Job: carry a rotary air actuator inside a housing, and let its belts be tensioned. Positions are from the actuator's axis, in mm.

- Actuator: 92 square, with a pilot of 36 diameter, 5 high, and four M6 threads, 13 deep, on a 56 square.
- Three posts, 25 across, end in pins of 12 diameter, 11.8 long, at (±70, -26) and (0, 68). M6 screws with 18 mm washers go into the pins.
- One or two belts pull upward, to one side or to both. The actuator must move 5 up or down from its middle place, and be drawn down by a key from below at x = ±70.
- Loads: 10 N m about the axis, and up to 350 N from a belt.
- With the actuator on it, it passes an opening with corners at (±88, -52), (±88, -9) and (±17, 86), all rounded to a radius of 10.
- Yearly need: 40.

The pins are 11.8 mm long, so a 12 mm plate is clamped by the washers and not held off by the pins. I mill it from PVC in one set-up, and drill its bottom edge in a second.

Each pin runs in an upright slot 12.2 wide, which allows the 5 mm each way. Two M6 threads rise from the bottom edge into the lower slots. Jack screws in them press up against the pins and so draw the plate down against the belts. The washers then lock it.

A 36.1 mm hole centres the actuator on its pilot. Its four screws sit in counterbores 7 mm deep, which leaves 5 mm under the heads and keeps them out of the way on the belts' side.

The outline leaves 16 mm beside the lower slots' centres and above the upper one's. It slopes between them, so the plate passes the opening with 2 mm to spare all round.

The part in FreeCAD (millimetres):

```python
"""Actuator plate. The actuator bears on z = 0. The slots run on the posts' pins, and two jack screws under them draw the plate down to tension the belts."""

import FreeCAD as App
import Part
from FreeCAD import Vector

FIT = 0.2  # play of routed joints
CELL_R = 8  # corners of the outline
CLEAR = {4: 4.5, 5: 5.5, 6: 6.6, 8: 9, 14: 14.5}
COUNTERBORE = {5: 9.5, 6: 11}
HEAD_DEPTH = 7  # counterbores for M6 heads
Y = Vector(0, 1, 0)
POST_PIN = 12
POST_X, POST_LOW, POST_HIGH = 70, -26, 68  # about the actuator's axis, all outside the belts' loops
POSTS = [(POST_X, POST_LOW), (-POST_X, POST_LOW), (0, POST_HIGH)]
MOUNT_T, MOUNT_SLOT, MOUNT_RIM, MOUNT_FOOT = 12, 10, 16, -50
ACTUATOR_PILOT = 36
ACTUATOR_HOLES = 56

ACTUATOR_SCREWS = [(a * ACTUATOR_HOLES / 2, b * ACTUATOR_HOLES / 2) for a in (1, -1) for b in (1, -1)]


def mount_blank():
    """The actuator plate's outline about the actuator's axis, MOUNT_T thick."""
    right = [(POST_X + MOUNT_RIM, MOUNT_FOOT), (POST_X + MOUNT_RIM, POST_LOW + MOUNT_RIM), (MOUNT_RIM, POST_HIGH + MOUNT_RIM)]
    corners = right + [(-x, y) for x, y in right[::-1]]
    outline = Part.makePolygon([Vector(x, y, 0) for x, y in corners + corners[:1]])
    blank = Part.Face(outline).extrude(Vector(0, 0, MOUNT_T))
    upright = [e for e in blank.Edges if e.BoundBox.ZLength > MOUNT_T / 2]
    return blank.makeFillet(CELL_R, upright)


def post_slot(x, y):
    """A slot along y for a post's pin, through the plate."""
    r = (POST_PIN + FIT) / 2
    low, high = y - MOUNT_SLOT / 2, y + MOUNT_SLOT / 2
    a, b = Vector(x + r, low, 0), Vector(x + r, high, 0)
    c, d = Vector(x - r, high, 0), Vector(x - r, low, 0)
    outline = Part.Wire([
        Part.LineSegment(a, b).toShape(),
        Part.Arc(b, Vector(x, high + r, 0), c).toShape(),
        Part.LineSegment(c, d).toShape(),
        Part.Arc(d, Vector(x, low - r, 0), a).toShape(),
    ])
    return Part.Face(outline).extrude(Vector(0, 0, MOUNT_T))


cuts = [Part.makeCylinder((ACTUATOR_PILOT + 0.1) / 2, MOUNT_T)]
cuts += [post_slot(x, y) for x, y in POSTS]
for s in (1, -1):
    cuts.append(Part.makeCylinder(6 / 2, POST_LOW - MOUNT_FOOT, Vector(s * POST_X, MOUNT_FOOT, MOUNT_T / 2), Y))
for x, y in ACTUATOR_SCREWS:
    cuts.append(Part.makeCylinder(CLEAR[6] / 2, MOUNT_T, Vector(x, y, 0)))
    cuts.append(Part.makeCylinder(COUNTERBORE[6] / 2, HEAD_DEPTH, Vector(x, y, MOUNT_T - HEAD_DEPTH)))

plate = mount_blank()
for tool in cuts:
    plate = plate.cut(tool)

result = plate.removeSplitter()
Part.show(result)
```
